Eleven steel plates, which quench the arc in a breaker, need an insulating side piece at each end of their width. It spaces them and makes the stack one unit for assembly.

- Plates: 0.8 thick, 16 high, at 1.7 pitch.
- Each plate has two tabs on this side, 3 high, centred 4 above and 4 below its middle. The tabs start at a shoulder 5.7 from the stack's centre plane and reach 7.25. Their ends are spread after assembly to hold this part.
- Housing wall: 7.25 from the same plane.
- Ribs in the housing leave 20.1 along the stack. In height, a rib above and the edge of a ceramic cheek below leave 16.3.
- Arcs burn between the plates for milliseconds; the part must not char into a conductor.

1,200,000 a year.

Vulcanised fibre is the usual answer next to an arc: it insulates, gives off gas that helps to quench, and punches cleanly. A flat blank is enough, slotted and cut out in one stroke.

It is 19.8 x 16, which leaves 0.15 at each end between the ribs. The thickness is 1 mm. From the plates' shoulders at 5.7 that reaches 6.7, and the last half millimetre before the wall is left for the spread tab ends.

There are 22 slots in two rows, each 0.85 x 3.1 for a 0.8 x 3 tab. The small play lets eleven plates be entered by hand yet keeps their gaps even. The webs between slots are 0.85 wide, as narrow as the slots, so the part is delicate until the plates are in. Being symmetrical, it fits either side and either way up.

The part in FreeCAD (millimetres):

```python
"""Plate support. The origin is its own centre, 6.2 from the stack's centre plane; x runs through its thickness, y along the stack, z up."""

import FreeCAD as App
import Part
from FreeCAD import Vector

SPLITTERS, SPLITTER_PITCH, SPLITTER_T, SPLITTER_H = 11, 1.7, 0.8, 16
SUPPORT_T = 1
SUPPORT_L = 19.8
TAB_Z = 4
TAB_H = 3
SUPPORT_SLOTS = [
    ((i - (SPLITTERS - 1) / 2) * SPLITTER_PITCH, z)
    for i in range(SPLITTERS)
    for z in (-TAB_Z, TAB_Z)
]
SUPPORT_SLOT = (SPLITTER_T + 0.05, TAB_H + 0.1)


def centred_box(x, y, z, centre):
    return Part.makeBox(x, y, z, centre - Vector(x, y, z) / 2)


support = centred_box(SUPPORT_T, SUPPORT_L, SPLITTER_H, Vector(0, 0, 0))
slots = [
    centred_box(SUPPORT_T + 2, *SUPPORT_SLOT, Vector(0, y, z))
    for y, z in SUPPORT_SLOTS
]
support = support.cut(slots)

result = support
Part.show(result)
```
